Seal between the open tub of a small robot and its flat deck. Positions are from the deck's centre, x across and y along.

- Deck: 156 × 244 mm, corner radius 1.5.
- Tub rim at both ends, and along the sides beyond y = ±87.5: the bare edge of 3 mm sheet, flush with the deck's outline.
- Tub rim along the sides up to y = ±84.5: flanges turned inward, flat from x = 56.5 to 71 mm, then rounding down to the wall.
- Between flange and bare edge, from y = ±84.5 to ±87.5: a 3 mm slot, four in all, filled with sealant flush with the rim from x = 68 to 78 mm, which carries the gasket across. The 0.4 mm seams at the tub's corners are filled too.
- Four rigid spacers, 8 mm across and 1 mm thick, at x = ±62.5, y = ±77, set the gap to 1 mm.
- Dust and splashes, -10 to 50 °C. The deck comes off for service.
- 150 a year.

The spacers fix the gap at 1 mm, so 1.5 mm closed-cell foam is squeezed by a third whatever the screw torque.

The frame follows the deck's outline and is 6 mm wide. On the bare sheet edges this covers the 3 mm of metal with 3 mm to spare inside.

Along the sides a 6 mm frame would lie wholly over the rounded bend and seal poorly. There it widens inward to x = 57 mm, over a length of 175 mm, so the flat of the flange does the squeezing. An 8 mm hole takes each spacer and leaves 1.5 mm of foam inside it.

The gasket is laser-cut in one piece, so there are no joints to leak, and 150 a year need no cutting die.

CAD program (OpenSCAD, mm):

```openscad
// Deck gasket.

$fn = 96;

HULL_W = 156;
HULL_L = 244;
GASKET_T = 1.5;
GASKET_W = 6;
SHIM_D = 8;
WALL_OUT = HULL_W / 2;
FLANGE_X = 56.5;
FLANGE_Y = 84.5;
FLANGE_SLOT = 3;
DECK_SCREWS = [for (x = [-62.5, 62.5], y = [-77, 77]) [x, y]];

module rounded_rectangle(w, l, r) {
    offset(r = r)
        square([w - 2 * r, l - 2 * r], center = true);
}

module gasket_outline() {
    difference() {
        union() {
            difference() {
                rounded_rectangle(HULL_W, HULL_L, 1.5);
                rounded_rectangle(HULL_W - 2 * GASKET_W, HULL_L - 2 * GASKET_W, 3);
            }
            for (side = [-1, 1])  // it is squeezed on the flats of the flanges
                translate([side * (FLANGE_X + WALL_OUT) / 2, 0])
                    rounded_rectangle(WALL_OUT - FLANGE_X - 1, 2 * (FLANGE_Y + FLANGE_SLOT), 3);
        }
        for (p = DECK_SCREWS)  // a shim in each hole takes the screw's force
            translate(p)
                circle(d = SHIM_D);
    }
}

linear_extrude(GASKET_T)
    gasket_outline();
```
